We need the lid of a benchtop instrument: it closes top, sides and rear corners, and carries the screen unit. Datum: middle of the front frame's face, at bench level; x right, y back, z up, in mm.

- Front frame: ends at y 18. A lip behind it reaches x ±141.2 and z 143.8. Three hooks, 24 wide at x -100, 0 and 100, reach 5 back with undersides at z 145.25.
- Base tray: sides at x ±141.2.
- Rear panel: face at y 323.8, M3 threads at x ±134, z 39 and 127. Louvres stand 4 proud over x 82 to 126, up to z 135.5.
- Screen unit: M3 screws from below at (±128, 80), (±88, 150), (±55, 69), (±55, 194.5). Its electronics and leads pass within x -60 to 70, y 93 to 175.
- M4 earth stud at (112, 60).

A finger presses the screen with 10 N. Service staff remove the lid often, by hand. 1,000 a year.

The front frame offers hooks and no threads, so the lid slides forward under them, and four screws hold it at the rear.

It is one piece of 1.2 mm DC01 steel, laser-cut, folded and powder-coated; 1,000 a year doesn't justify a press tool. Top and sides form a U, 285.8 mm wide outside. That leaves 0.5 mm a side over lip and tray before paint. A U flush with the frame, 285 mm wide, would leave 0.1 mm, which is too tight: powder on the inside takes 0.06 to 0.1 mm of it, and a folded width varies by some 0.3 mm, so lids would jam. The front edge lies at y 18.5, for 0.5 mm of play lengthwise; at y 18 it would meet the frame just when the rear flanges meet the panel. The sides stand 0.4 mm proud of the frame, and the lip closes the gap at the front.

Flanges 14 mm deep turn in at the rear and lie on the panel, where they take the screws. The top flange is cut back to z 137 from x 80 rightward, which clears the louvres by 1.5 mm. Mitres and open corner reliefs let the flanges fold without meeting.

A 152 x 94 mm window with R5 corners passes the screen's electronics. Edges that a hand can meet are broken by 0.3 mm.

The earth stud is pressed into its 4 mm hole before coating. Its thread and a 10 mm circle round it on the inside are masked, so that the earth lead's tag lies on bare steel.

CAD program (build123d, mm):

```python
"""Top cover."""

import math
from build123d import *

HALF, DEPTH, TOP, FOOT_H = 142.9, 325, 145, 10  # half the width leaves 0.5 a side over the frame's lip and the tray
SHEET = 1.2  # steel of the case; every inside bend radius is one thickness
EDGE_BREAK = 0.3  # on the cut edges of the case that a hand meets
CLEAR_M3 = 3.4
COVER_FLANGE, COVER_FLANGE_Z, COVER_NOTCH = 14, 33, (80, 137)  # the notch clears the louvres: its left end and its top
COVER_SCREWS = [(x, z) for x in (-134, 134) for z in (39, 127)]
COVER_WINDOW, COVER_EARTH_AT = ((-76, 76), (86, 180)), (112, 60)  # under the screen housing
FRAME_DEPTH, FRONT_PLAY = 18, 0.5  # the front edge stays so far behind the frame
HOUSING_SCREWS = [(x * s, y) for x, y in ((128, 80), (88, 150)) for s in (-1, 1)]
BRACKET_SCREWS = [(x, y) for x in (-55, 55) for y in (69, 194.5)]
CUT = Mode.SUBTRACT


def level(z):
    return Plane.XY.offset(z)


def front(y):
    """Looks at the viewer, with x and z on it."""
    return Plane.XZ.offset(-y)


def side(x):
    """Looks to the right, with y and z on it."""
    return Plane.YZ.offset(x)


def rect(plane, u, v, r=0):
    with BuildSketch(plane) as sketch:
        with Locations((sum(u) / 2, sum(v) / 2)):
            Rectangle(abs(u[1] - u[0]), abs(v[1] - v[0]))
        if r:
            fillet(sketch.vertices(), r)
    return sketch.sketch


def discs(plane, points, d):
    with BuildSketch(plane) as sketch:
        with Locations(*points):
            Circle(d / 2)
    return sketch.sketch


def outline(plane, points):
    turn = sum(a[0] * b[1] - a[1] * b[0] for a, b in zip(points, [*points[1:], points[0]]))
    with BuildSketch(plane) as sketch:
        Polygon(*(points if turn > 0 else points[::-1]), align=None)
    return sketch.sketch


def fold(plane, points, t, inside=1):
    """The section of a folded sheet, from the corners of its middle line; the inside radius is in thicknesses."""
    with BuildSketch(plane) as sketch:
        with BuildLine():
            FilletPolyline(*points, radius=(inside + 0.5) * t)
        trace(line_width=t)
    return sketch.sketch


def push(sketch, plane, depth, mode=Mode.ADD):
    """Extrudes a sketch along its plane's normal."""
    extrude(sketch, amount=abs(depth), dir=plane.z_dir * math.copysign(1, depth), mode=mode)


def edges_in(part, x, y, z):
    """The edges that lie wholly within these spans."""
    return [e for e in part.edges() if all(min(span) < at < max(span) for u in (0, 0.5, 1) for at, span in zip(e @ u, (x, y, z)))]


def cut_edges(sheet):
    """The edges that cutting leaves on both faces of a case panel, but for those of round holes."""
    normals = {}
    for face in sheet.faces():
        for edge in face.edges():
            normals.setdefault(edge, []).append(face.normal_at(edge @ 0.5))
    return [e for e, n in normals.items() if abs(n[0].dot(n[-1])) < 0.01 and not e.is_closed and abs(e.length - SHEET) > 0.001]


def rounds(plane, points, d, depth, mode=Mode.ADD):
    push(discs(plane, points, d), plane, depth, mode)


def holes(plane, points, d, depth):
    rounds(plane, points, d, depth, CUT)


def window(plane, u, v, depth, r=0):
    push(rect(plane, u, v, r), plane, depth, CUT)


deburred = True

x, z, end = HALF - SHEET / 2, TOP - SHEET / 2, DEPTH - 2 * SHEET
mitre, gap = COVER_FLANGE - 2 * SHEET, 2 * SHEET + 0.6
with BuildPart() as cover:
    push(fold(front(end), [(-x, FOOT_H), (-x, z), (x, z), (x, FOOT_H)], SHEET), front(end), end - FRAME_DEPTH - FRONT_PLAY)
    push(fold(side(gap - HALF), [(end - 5, z), (DEPTH - SHEET / 2, z), (DEPTH - SHEET / 2, TOP - COVER_FLANGE)], SHEET), side(0), 2 * (HALF - gap))
    window(front(DEPTH), (COVER_NOTCH[0], HALF - gap), (TOP - COVER_FLANGE, COVER_NOTCH[1]), SHEET)
    for s in (-1, 1):  # rear flanges with mitred corners
        turn = [(s * x, end - 5), (s * x, DEPTH - SHEET / 2), (s * (HALF - COVER_FLANGE), DEPTH - SHEET / 2)]
        push(outline(front(DEPTH), [(s * (HALF - gap), TOP - 2 * SHEET), (s * (HALF - gap), TOP - COVER_FLANGE), (s * (HALF - gap - mitre), TOP - COVER_FLANGE)]), front(0), SHEET, CUT)
        push(fold(level(COVER_FLANGE_Z), turn, SHEET) - rect(level(COVER_FLANGE_Z), (s * (HALF - 2 * SHEET), 0), (end, DEPTH)), level(0), TOP - gap - COVER_FLANGE_Z)
        leaf = [(s * (HALF - 2 * SHEET), COVER_FLANGE_Z), (s * (HALF - COVER_FLANGE), COVER_FLANGE_Z), (s * (HALF - COVER_FLANGE), TOP - gap - mitre), (s * (HALF - 2 * SHEET), TOP - gap)]
        push(outline(front(DEPTH), leaf), front(0), SHEET)
    window(level(TOP), *COVER_WINDOW, -SHEET, r=5)
    if deburred:  # but for the reliefs in the rear corners, which no finger enters
        reliefs = [e for s in (-1, 1) for e in edges_in(cover.part, (s * (HALF - gap - 0.1), s * 2 * HALF), (end - 0.1, 2 * DEPTH), (TOP - gap - 0.1, 2 * TOP))]
        chamfer([e for e in cut_edges(cover.part) if e not in reliefs], EDGE_BREAK)
    holes(front(DEPTH), COVER_SCREWS, CLEAR_M3, SHEET)
    holes(level(TOP), HOUSING_SCREWS + BRACKET_SCREWS, CLEAR_M3, -SHEET)
    holes(level(TOP), [COVER_EARTH_AT], 4, -SHEET)

result = cover.part
```
